- Landing foot under the centre of a quadcopter: an empty, fixed piece that holds and releases nothing.
- Datum: floor under the craft's centre; x right, y forward, z up, in mm.
- Hangs on a flat tongue, 2.2 mm thick, with its rear face at y = -16. The tongue has 3.2 mm holes at (±14.5, 32) and (±8, 24.5) in x and z. Screws are 2.9 x 9.5 mm self-tapping, driven from the front.
- Above z = 36 a bracket 38 mm wide fills y = -16 to 14.
- A 2 mm rubber strip, 52 mm long and curved to a 60 mm radius over 38 degrees, is glued underneath.
- A T-shaped rubber blank, 1 mm thick, is glued flush into the rear face: bar 22.4 x 6.5 mm at z = 9 to 15.5, stem 10 mm wide up to z = 23.5.
- Bears 21 N standing on level ground, outdoors. 12,000 a year.

The foot should stand on its outer edges so that it doesn't rock on a middle. Its underside is therefore an arch of 60 mm radius, which also seats the rubber strip, and it meets the floor along two edges 52 mm apart and 52 mm long.

Above the arch a keel leads up into a box 54 mm wide, open at the front and top, so it passes around the bracket and lets a driver reach the screws. Four 6.2 mm bosses run from the rear wall to the tongue, with 2.3 mm pilot holes 8 mm deep.

I mould it in ASA for the sun, with walls 2.2 mm thick at the rear. Draft on both faces thins them forward: the box walls end at about 1.55 mm, and the arch, which is longer, at about 1.1 mm. All walls but the rear one run fore and aft, so the mould opens that way without slides. The 0.6 degree draft lifts the front ends of the standing edges by about 0.9 mm, so the craft leans forward by a degree.

The rear face has the 1 mm recess for the T, a notch at the top, a raised relief and four shallow dots; the relief and dots do no work.

CAD program (CadQuery, mm):

```python
"""Mount shell. One fixed piece with nothing in it; z as in the craft. Its walls stand on the face and thin toward the nose."""

import math
import cadquery as cq

TAPPING_PILOT = 2.3
DRAFT, CORE_DRAFT, SHUT_OFF = 0.6, 1, 3
MOUNT_W, MOUNT_L, MOUNT_Z, MOUNT_TOP, MOUNT_WALL, MOUNT_BOX_L, MOUNT_FILLET = 54, 52, 16, 51, 2.2, 32, 0.8
MOUNT_NOTCH = [(-23, MOUNT_TOP + 2.5, 0), (-10, 37, 1), (20, 37, 1), (20, MOUNT_TOP + 2.5, 0)]
MOUNT_DOTS, MOUNT_DOT_D, MOUNT_DOT_DEPTH = (24, 47.5, 38.3), 2, 1.2
SADDLE_W, SADDLE_R, KEEL_W, KEEL_Z, KEEL_GROOVE = 52, 60, 30, 3, 2
SADDLE_AXIS_Z = -math.sqrt(SADDLE_R**2 - (SADDLE_W / 2) ** 2)
SADDLE_NUB = (-26, 2.6, 3.6, 2.6, 5)  # x, z, width, height, length; it starts at the mould's parting
TEE_HALF, TEE_T, TEE_PLAY = [(11.2, 9, 0.5), (11.2, 15.5, 0.5), (5, 15.5, 0.5), (5, 23.5, 0.5)], 1, 0.15  # a flat blank in a shallow recess
MOUNT_BOSSES, MOUNT_BOSS_D, MOUNT_PILOT_L = [(14.5, 32), (8, 24.5)], 6.2, 8  # x, z
BRACKET_YS = (-16, 14)
RELIEF_AT, RELIEF_HUB_D, RELIEF_W, RELIEF_T, RELIEF_ARMS, RELIEF_ANGLE, RELIEF_BOSS_D, RELIEF_BORE = (9.6, 41.3), 11.6, 6, 2, (12.5, 8), -23, 10, 5.4  # moulded on the face


def outline(corners, plane):
    """A closed wire through corners (x, y, radius)."""
    sketch = cq.Workplane(plane)
    for i, (x, y, r) in enumerate(corners):
        corner = cq.Vector(x, y)
        before = (cq.Vector(*corners[i - 1][:2]) - corner).normalized()
        after = (cq.Vector(*corners[(i + 1) % len(corners)][:2]) - corner).normalized()
        half = before.getAngle(after) / 2
        start = corner + before * (r / math.tan(half))
        end = corner + after * (r / math.tan(half))
        sketch = sketch.lineTo(start.x, start.y) if i else sketch.moveTo(start.x, start.y)
        if r:
            middle = corner + (before + after).normalized() * (r / math.sin(half) - r)
            sketch = sketch.threePointArc((middle.x, middle.y), (end.x, end.y))
    return sketch.close()


def drafted(sketch, length, draft):
    """A solid from the outline, run along y and narrowed by the draft angle."""
    wire = sketch.val()
    inset = length * math.tan(math.radians(draft))
    end = wire.offset2D(-inset, "intersection")[0].moved(cq.Location(cq.Vector(0, length, 0)))
    return cq.Workplane(obj=cq.Solid.makeLoft([wire, end]))


def drafted_pins(points, diameter, y, length, draft):
    """Round pins at points (x, z), run along y and narrowed by the draft angle."""
    radius = diameter / 2
    tip = radius - abs(length) * math.tan(math.radians(draft))
    pins = [
        cq.Solid.makeCone(radius, tip, abs(length), cq.Vector(x, y, z), cq.Vector(0, length, 0))
        for x, z in points
    ]
    return cq.Workplane("XY").newObject(pins)


def both_sides(half):
    return [*half, *[(-x, y, r) for x, y, r in reversed(half)]]


def pair(x, y):
    return [(x, y), (-x, y)]


MOUNT_FACE = cq.Plane.named("XZ", (0, -MOUNT_L / 2, 0))
MOUNT_SCREWS = [p for boss in MOUNT_BOSSES for p in pair(*boss)]
SLOPE = math.tan(math.radians(DRAFT))

t = MOUNT_WALL
inside_y = -MOUNT_L / 2 + t
inside = cq.Plane.named("XZ", (0, inside_y, 0))
side, keel, step = MOUNT_W / 2, KEEL_W / 2, MOUNT_Z + KEEL_GROOVE
skin = [(side, MOUNT_TOP, 1), (side, MOUNT_Z, 1), (keel + KEEL_GROOVE, MOUNT_Z, 0.6), (keel + KEEL_GROOVE, step, 0.5), (keel, step, 0.5), (keel, KEEL_Z, 0)]
room = [(side - t, MOUNT_TOP + t, 0), (side - t, MOUNT_Z + t, 1), (keel + KEEL_GROOVE + t, MOUNT_Z + t, 1), (keel + KEEL_GROOVE + t, step + t, 0.9), (keel - t, step + t, 2), (keel - t, 0, 0)]
(dot_x, *dot_zs), (nub_x, nub_z, nub_w, nub_h, nub_l), (long, short) = MOUNT_DOTS, SADDLE_NUB, RELIEF_ARMS

saddle_side_z = SADDLE_AXIS_Z + math.sqrt((SADDLE_R + t) ** 2 - (SADDLE_W / 2) ** 2)
saddle = (
    cq.Workplane(MOUNT_FACE)
    .moveTo(-SADDLE_W / 2, -t)
    .lineTo(SADDLE_W / 2, -t)
    .lineTo(SADDLE_W / 2, saddle_side_z)
    .threePointArc((0, SADDLE_AXIS_Z + SADDLE_R + t), (-SADDLE_W / 2, saddle_side_z))
    .close()
)

# the box, rounded where its walls stand on the face
shell = (
    drafted(outline(both_sides(skin), MOUNT_FACE), MOUNT_BOX_L, DRAFT)
    .cut(drafted(outline(both_sides(room), inside), MOUNT_BOX_L, -DRAFT))
)
shell = shell.edges().filter(
    lambda e: abs(e.Center().y - inside_y) < 0.01 and KEEL_Z + 0.1 < e.Center().z < MOUNT_TOP - 0.1
).fillet(MOUNT_FILLET)

# the saddle, rounded where it meets the outside of the keel
shell = shell.union(drafted(saddle, MOUNT_L, DRAFT))
shell = shell.edges().filter(
    lambda e: e.Center().z < MOUNT_Z
    and keel - t / 2 < abs(e.Center().x) < keel + t / 2
    and e.Length() > MOUNT_BOX_L / 2
    and e.BoundingBox().xlen < t
).fillet(MOUNT_FILLET)
hull = cq.Solid.makeCone(
    SADDLE_R, SADDLE_R + SLOPE * MOUNT_L, MOUNT_L,
    cq.Vector(0, -MOUNT_L / 2, SADDLE_AXIS_Z), cq.Vector(0, 1, 0),
)
shell = shell.cut(cq.Workplane(obj=hull))

nub = [(nub_x + i * nub_w / 2, nub_z + j * nub_h / 2, 1) for i, j in ((-1, -1), (1, -1), (1, 1), (-1, 1))]
shell = shell.union(drafted(outline(nub, MOUNT_FACE), nub_l, CORE_DRAFT))
shell = shell.cut(drafted(outline(MOUNT_NOTCH, MOUNT_FACE), t, -SHUT_OFF))

# the relief and its boss
shell = shell.union(drafted_pins([RELIEF_AT], RELIEF_BOSS_D, -MOUNT_L / 2, t, SHUT_OFF))
relief_place = {"offset": (*RELIEF_AT, 0), "rotate": (0, 0, RELIEF_ANGLE)}
hub = cq.Workplane(MOUNT_FACE).transformed(**relief_place).circle(RELIEF_HUB_D / 2).extrude(RELIEF_T)
arms = (
    cq.Workplane(MOUNT_FACE)
    .transformed(**relief_place)
    .center((short - long) / 2, 0)
    .slot2D(long + short + RELIEF_W, RELIEF_W)
    .extrude(RELIEF_T)
)
shell = shell.union(hub.union(arms))

shell = shell.union(drafted_pins(MOUNT_SCREWS, MOUNT_BOSS_D, inside_y, BRACKET_YS[0] - inside_y, CORE_DRAFT))

# recess, bore, dots and pilots
shell = shell.cut(outline(both_sides(TEE_HALF), MOUNT_FACE).offset2D(TEE_PLAY).extrude(-TEE_T))
shell = shell.cut(cq.Workplane(MOUNT_FACE).pushPoints([RELIEF_AT]).circle(RELIEF_BORE / 2).extrude(2 * t, both=True))
shell = shell.cut(
    cq.Workplane(MOUNT_FACE)
    .pushPoints([p for z in dot_zs for p in pair(dot_x, z)])
    .circle(MOUNT_DOT_D / 2)
    .extrude(-MOUNT_DOT_DEPTH)
)
shell = shell.cut(drafted_pins(MOUNT_SCREWS, TAPPING_PILOT, BRACKET_YS[0], -MOUNT_PILOT_L, DRAFT))

result = shell
```
